- Role: protect the encoder at a servo motor's rear end from dust and splashes, and come off for service.
- Datum: the rear shield's end face and the motor axis.
- Shield's pilot: 104 mm across, 7 mm high, with an O-ring of 100 x 2.5 mm in a groove 3.4 mm up.
- Shield's threads: four M4 on a 123 mm circle, at 45°.
- Inside: a 58 mm encoder; its central screw ends 39.4 mm above the datum. Its lead enters beside it, 40 mm from the axis.
- Outside: nothing may reach beyond 77 mm from the axis.
- A greased O-ring may stick after years, so a fitter needs a way to start the cover off.
- 10,000 a year.

A closed cup with lugs, at 10,000 a year, suits die casting in aluminium A380, with 3 mm walls and 1.5° of draft. Only the mouth, the holes and the undersides of two lugs need machining.

The mouth is bored to 104.1 mm. That squeezes the O-ring by 0.45 mm, or 18%. It opens at 20° to 105.2 mm, wider than the O-ring's 105 mm, so the ring slides in without being cut.

The cover is 48 mm high and its roof clears the encoder's screw by 5.6 mm. Four ears, 8 mm thick, take the M4 screws outside the seal, so the screw holes need no sealing. Two lugs on opposite sides are undercut by 1.5 mm; a screwdriver under them levers the cover off evenly.

CAD program (build123d, mm):

```python
"""Encoder cover."""

from functools import cache
from math import cos, radians, sin, tan
from build123d import *

STOCK = 0.6  # on faces that are machined
DRAFT = 1.5
DRAFT_BORE = 2
DRAFT_SHORT = 3.5
CAST_R = 1.5
CLEARANCE = {2.5: 2.7, 3: 3.4, 4: 4.5, 5: 5.5, 6: 6.6}
COVER_M = 4
COVER_L = 48
PILOT_D = 104
PILOT_H = 7
COVER_D, COVER_WALL, COVER_R, COVER_PLAY = 110, 3, 7, 0.1
COVER_CIRCLE = 123
EAR_D = 10
EAR_T = 8
COVER_LEAD = 1.5  # eases the O-ring in at 20 degrees
PRY_W, PRY_REACH, PRY_GAP = 12, 6, 1.5  # two lugs with room for a screwdriver's blade under them


def slope(length, angle):
    return length * tan(radians(angle))


def turned(point, angle):
    """The point (x, y, ...) turned about the origin."""
    x, y, *rest = point
    c, s = cos(radians(angle)), sin(radians(angle))
    return (x * c - y * s, x * s + y * c, *rest)


def on_circle(diameter, count, start=0):
    return [turned((diameter / 2, 0), start + 360 * k / count) for k in range(count)]


def outline(corners, plane=Plane.XY):
    """A sketch through corners (x, y) or (x, y, radius)."""
    with BuildSketch(plane) as sketch:
        Polygon(*[corner[:2] for corner in corners], align=None)
        for x, y, radius in (corner for corner in corners if len(corner) == 3):
            fillet(sketch.vertices().sort_by_distance((x, y, 0))[0], radius)
    return sketch.sketch


def profile(corners):
    """A half section (radius, z) to revolve about z."""
    return outline(corners, Plane.XZ)


def boss(diameter, length, angle=DRAFT_BORE):
    """A cone of that diameter at z = 0 that widens toward z = length; a negative angle makes a core pin."""
    with BuildPart() as cone:
        revolve(profile([(0, 0), (diameter / 2, 0), (diameter / 2 + slope(abs(length), angle), length), (0, length)]), Axis.Z)
    return cone.part


COVER_SCREWS = on_circle(COVER_CIRCLE, 4, 45)


@cache
def cover_casting():
    outer, inner, roof = COVER_D / 2, PILOT_D / 2 - STOCK / 2, COVER_L - COVER_WALL
    with BuildPart() as casting:
        revolve(profile([(0, -STOCK), (outer, -STOCK), (outer - slope(COVER_L, DRAFT), COVER_L, COVER_R), (0, COVER_L)]), Axis.Z)
        with BuildSketch(Plane.XY.offset(-STOCK)):
            with PolarLocations(COVER_CIRCLE / 2 - EAR_D, len(COVER_SCREWS), 45):
                SlotCenterToCenter(2 * EAR_D, EAR_D)
            with PolarLocations(outer, 2):
                RectangleRounded(2 * PRY_REACH, PRY_W, CAST_R)
        extrude(amount=EAR_T + STOCK, taper=DRAFT_BORE)
        revolve(profile([(0, -STOCK), (inner, -STOCK), (inner - slope(roof, DRAFT), roof, COVER_R - COVER_WALL), (0, roof)]), Axis.Z, mode=Mode.SUBTRACT)
        with Locations(*[(x, y, -STOCK) for x, y in COVER_SCREWS]):
            add(boss(CLEARANCE[COVER_M] - STOCK, EAR_T + STOCK, -DRAFT_SHORT), mode=Mode.SUBTRACT)
    return casting.part


seat = (PILOT_D + COVER_PLAY) / 2
with BuildPart() as cover:
    add(cover_casting())
    split(bisect_by=Plane.XY, keep=Keep.TOP)
    revolve(profile([(0, 0), (seat + slope(COVER_LEAD, 20), 0), (seat, COVER_LEAD), (seat, PILOT_H + 1), (0, PILOT_H + 1)]), Axis.Z, mode=Mode.SUBTRACT)
    with Locations(*COVER_SCREWS):
        Hole(CLEARANCE[COVER_M] / 2, EAR_T)
    with PolarLocations(COVER_D / 2, 2):
        Box(PRY_REACH, PRY_W, PRY_GAP, align=(Align.MIN, Align.CENTER, Align.MIN), mode=Mode.SUBTRACT)

result = cover.part
```
